- Frame of a robot's upper jaw: it holds a curved front band and the two micro servos that move the lip's corners.
- Datum: centre of the band's arc, at half its height; y to the rear, z up.
- Band: 22 mm high, inner radius 42 mm, reaching 70° to either side of the front, then straight. M2 screws 4.5 mm along each straight end, at z = 4.5 and -6. The frame should not show above the band.
- Servos: one on each side, ears on faces at x = ±35.1, outputs at y = 18.2, z = -2.7, short end to the rear. Case 22.8 × 12.2 mm, M2 ear holes 8.6 mm behind and 19.2 mm ahead of the output. Stall 0.18 N m.
- Above, at z = 10.5: a hanger with M3 threads at x = ±6, y = 16.3 and 24.7. The jaw's hinge bracket is clamped below by the same screws.
- 10 a year.

One folded piece keeps both servos and the band in line. The floor's top lies at z = 10.5, half a millimetre below the band's upper edge, so the band hides it.

Two side walls bend down with their outer faces at x = ±35.1. Each has a window 0.5 mm larger than the servo's case and two M2 threads for its ears. Two tabs bend down behind the band's straight ends and take two M2 screws each.

All these threads are why I use 2 mm aluminium sheet: M2 gets five turns, and no nuts are needed behind the servos. The loads are light; a stalled servo puts 0.18 / 0.0278 = 6.5 N on its ear screws. Four 3.4 mm holes pass the hanger's screws. The floor has a 40 × 26 mm window. The tray is laser cut, bent, then tapped. The tabs' upper holes, at z = 4.5, are not laser cut but drilled after bending: a 1.6 mm tapping hole there starts only 1.2 mm from the bend, which would pull it out of round.

CAD program (build123d, mm):

```python
"""Upper jaw tray. The origin is the centre of the band's arc, at half its height; y to the rear, z up.
The program also serves the lower jaw's tray, a separate part; lower = False leaves out all that belongs to that one."""

import math
from collections import namedtuple
from build123d import *

THICK = 2
M2, M25, M3, M4 = 2, 2.5, 3, 4  # tapped holes; M2 in 1.5 mm sheet is tightened to 0.1 N m
CLEAR = {M2: 2.4, M25: 2.9, M3: 3.4, M4: 4.5}
CLINCH_HOLE, CLINCH_EDGE = 4.2, 4.5  # thin aluminium sheet takes M3 screws in self-clinching nuts
BAND_R = 42
BAND_ARC = 70
BAND_SCREW = 4.5
BAND_ROWS = (4.5, -6)
LOWER_JAW = (-23.5, -77.2, 4)
TRAY_OUT, TRAY_TOP, LIP_AXIS = 35.1, 10.5, (18.2, -2.7)
TRAY_WALL, LOWER_FLOOR_END, LOWER_FOLD_END, LOWER_WALL_TOP = (-4.2, 30), 7.5, 13, 5.7
RELIEF_HOLE = 3  # it ends the slit in front of each of the lower tray's walls
DRIVE_RAIL, DRIVE_RAIL_END, WINDOW_CORNER = 4, 20, 1  # over the lip servo's window, in the wall that the jaw's pushrod drives
JAW_HINGE = (-7, -78)
JAW_PIN = (22, -73)
LUG_SIDE = 11
LUG_R = 5.5
HANGER_SCREWS = (16.3, 24.7)
HANGER_X = 6
Servo = namedtuple("Servo", "length width ears ear_t holes hole up down near collar collar_h gear spline teeth spline_h screw horn_t horn_top disc circle")
MICRO = Servo(22.8, 12.2, 32.3, 2.5, [(8.6, 0), (-19.2, 0)], 2.1, 6.8, 15.9, 6.1, 11.6, 4, 5.6, 4.8, 21, 3, M2, 2, 15, 14, 10)
STANDARD = Servo(40.4, 20, 54.5, 2.5, [(x, y) for x in (14.65, -34.85) for y in (-5, 5)], 4.4, 10, 26.7, 10.1, 13, 1.6, 10, 5.9, 25, 3.8, M3, 2.5, 16.6, 20, 14)
CLINCHED_EARS = [(x + math.copysign(0.2, x), y) for x, y in STANDARD.holes]  # clinch nuts keep their distance from the window
Z = Vector(0, 0, 1)


def polar(r, angle, centre=(0, 0)):
    return centre[0] + r * math.cos(math.radians(angle)), centre[1] + r * math.sin(math.radians(angle))


def turned(point, angle, centre=(0, 0)):
    """A point given in axes that lie at centre and are turned by angle."""
    return (*polar(point[1], angle + 90, polar(point[0], angle, centre)), *point[2:])


def grid(width, height=0, y=0):
    return sorted({(sx * width / 2, y + sy * height / 2) for sx in (-1, 1) for sy in (-1, 1)})


def outline(points, mode=Mode.ADD):
    """A polygon in the open sketch; a third number rounds that corner."""
    corners, runs = [Vector(*p[:2]) for p in points], []
    for k, (corner, point) in enumerate(zip(corners, points)):
        back, on = (corners[k - 1] - corner).normalized(), (corners[(k + 1) % len(corners)] - corner).normalized()
        r, half = (*point, 0)[2], math.acos(max(-1, min(1, back.dot(on)))) / 2
        runs.append([corner + back * (r / math.tan(half)), corner + (back + on).normalized() * (r / math.sin(half) - r), corner + on * (r / math.tan(half))] if r else [corner])
    edges = [Edge.make_three_point_arc(*run) for run in runs if len(run) == 3]
    edges += [Edge.make_line(a[-1], b[0]) for a, b in zip(runs, runs[1:] + runs[:1]) if (a[-1] - b[0]).length > 1e-6]
    face = Face(Wire(edges))
    add(face if face.normal_at().Z > 0 else -face, mode=mode)


def pierce(points, d):
    """Round holes in the open sketch."""
    with Locations(*points):
        Circle(d / 2, mode=Mode.SUBTRACT)


def drill(places, d, depth):
    """Round holes in the open part, each along the z of its place."""
    with Locations(*places):
        Hole(d / 2, depth)


def fold(wall, a, b, angle, t, radius=None):
    """Bends the sheet along the edge a to b of a wall (sketched on that plane, t thick); the metal runs on to the left of a to b,
    and a positive angle folds it up. Gives the next wall's plane: origin at the middle of the edge, x along it, y away from it."""
    radius = radius or t
    start, end, up = wall.from_local_coords(a), wall.from_local_coords(b), wall.z_dir
    along = (end - start).normalized()
    centre = (start + end) / 2 + up * (t + radius if angle > 0 else -radius)
    hinge = along if angle > 0 else -along
    section = Face(Wire.make_polygon([start, end, end + up * t, start + up * t]))
    add(Solid.revolve(section, abs(angle), Axis(centre, hinge)))
    swing = lambda v: v.rotate(Axis((0, 0, 0), hinge), abs(angle))
    return Plane(centre + swing((start + end) / 2 - centre), x_dir=along, z_dir=swing(up))


def flange(wall, a, b, angle, t, length, corner=2):
    """A fold with a plain flange of that flat length."""
    plane, half = fold(wall, a, b, angle, t), math.dist(a, b) / 2
    with BuildSketch(plane) as leaf:
        outline([(-half, 0), (half, 0), (half, length, corner), (-half, length, corner)])
    extrude(leaf.sketch, amount=t)
    return plane


def servo_window(servo, at, angle, hole, corner=0):
    """The window and ear holes of a servo whose output lies at that point and whose short end points along angle."""
    with Locations(Location((*at, 0), (0, 0, angle))):
        with Locations((servo.near - servo.length / 2, 0)):
            if corner:
                RectangleRounded(servo.length + 0.5, servo.width + 0.5, corner, mode=Mode.SUBTRACT)
            else:
                Rectangle(servo.length + 0.5, servo.width + 0.5, mode=Mode.SUBTRACT)
        pierce(CLINCHED_EARS if hole == CLINCH_HOLE else servo.holes, hole)


def band_flat(end):
    """The inner face of a jaw band's flat end: y runs along it from the arc, x is upright, z points outward."""
    out = Vector(*polar(1, end * BAND_ARC - 90))
    return Plane(out * BAND_R, x_dir=end * -Z, z_dir=out)


def band_screws(lift):
    return [Location(band_flat(end)) * Pos(-end * z, BAND_SCREW, lift) for end in (1, -1) for z in BAND_ROWS]


HANGER_SEATS = [(x, y) for x, _ in grid(2 * HANGER_X) for y in HANGER_SCREWS]


def in_lower_tray(point):
    """A point (y, z) of the head, on the lower tray, which lies upside down."""
    y, z = turned((point[0] - LOWER_JAW[0], point[1] - LOWER_JAW[1]), LOWER_JAW[2])
    return y, -z


lower = False

floor, edge, top = Plane.XY.offset(TRAY_TOP - THICK), TRAY_OUT - 2 * THICK, TRAY_TOP - 2 * THICK
(front, back), bottom = TRAY_WALL, LIP_AXIS[1] - MICRO.width / 2 - 0.25 - THICK
tab = [tuple(band_flat(1).from_local_coords((0, s, -2 * THICK)))[:2] for s in (0.8, BAND_SCREW + 3.5)]
hinge, pin, tongue = in_lower_tray(JAW_HINGE), in_lower_tray(JAW_PIN), LUG_SIDE - 2 * THICK
rear, lug = LOWER_FOLD_END if lower else back, (hinge[0] - LUG_R, hinge[0] + LUG_R)
with BuildPart() as tray:
    with BuildSketch(floor):
        right = [(22, -28, 8), (tab[0][0] - 0.6, tab[0][1] - 1.5), *tab, (edge - 1.5, tab[1][1] + 0.6), (edge - 1.5, front), (edge, front), (edge, rear)]
        if lower:
            right += [(edge - 1.5, rear), (edge - 9, LOWER_FLOOR_END, 8), (tongue, LOWER_FLOOR_END, 3), (tongue, lug[1])]
        outline(right + [(-x, *rest) for x, *rest in reversed(right)])
        if lower:
            with Locations((0, -16)):
                SlotOverall(28, 12, mode=Mode.SUBTRACT)
            pierce(grid(2 * (edge - 1.5), y=front - RELIEF_HOLE / 2), RELIEF_HOLE)
        else:
            with Locations((0, -7)):
                RectangleRounded(40, 26, 6, mode=Mode.SUBTRACT)
            pierce(HANGER_SEATS, CLEAR[M3])
    extrude(amount=THICK)
    for end in (1, -1):
        flange(floor, *[(end * x, y) for x, y in tab][::-end], -90, THICK, top - BAND_ROWS[1] + 3)
        fold(floor, *[(end * edge, rear), (end * edge, front)][::end], -90, THICK)
        with BuildSketch(Plane.YZ.offset(TRAY_OUT - THICK if end > 0 else -TRAY_OUT)):
            brink, rail = [(DRIVE_RAIL_END, LOWER_WALL_TOP)] * lower + [(rear, top), (front, top)], bottom + THICK - DRIVE_RAIL
            if lower and end < 0:
                outline([(back - 2, LOWER_WALL_TOP, 10), *brink, (front, rail, 2), (DRIVE_RAIL_END, rail, 10), (back + 2, bottom + 4, 10),
                         polar(CLINCH_EDGE, -120, pin), polar(CLINCH_EDGE, 75, pin)])
                with Locations(pin):
                    Circle(CLINCH_EDGE)
                pierce([pin], CLINCH_HOLE)
            else:
                outline([(back, LOWER_WALL_TOP, 3)] * lower + [*brink, (front, bottom, 2), (back - 5, bottom, 4), (back, bottom + 5, 2)])
            servo_window(MICRO, LIP_AXIS, 0, M2, WINDOW_CORNER * lower)
        extrude(amount=THICK)
        if lower:
            fold(floor, *[(end * tongue, y) for y in lug][::-end], -90, THICK)
            with BuildSketch(Plane.YZ.offset(LUG_SIDE - THICK if end > 0 else -LUG_SIDE)):
                outline([(lug[0], top), (lug[0], hinge[1] - LUG_R, LUG_R - 0.5), (lug[1], hinge[1] - LUG_R, LUG_R - 0.5), (lug[1], top)])
                pierce([hinge], CLINCH_HOLE)
            extrude(amount=THICK)
    drill(band_screws(0), M2, THICK + 0.5)

result = tray.part
```
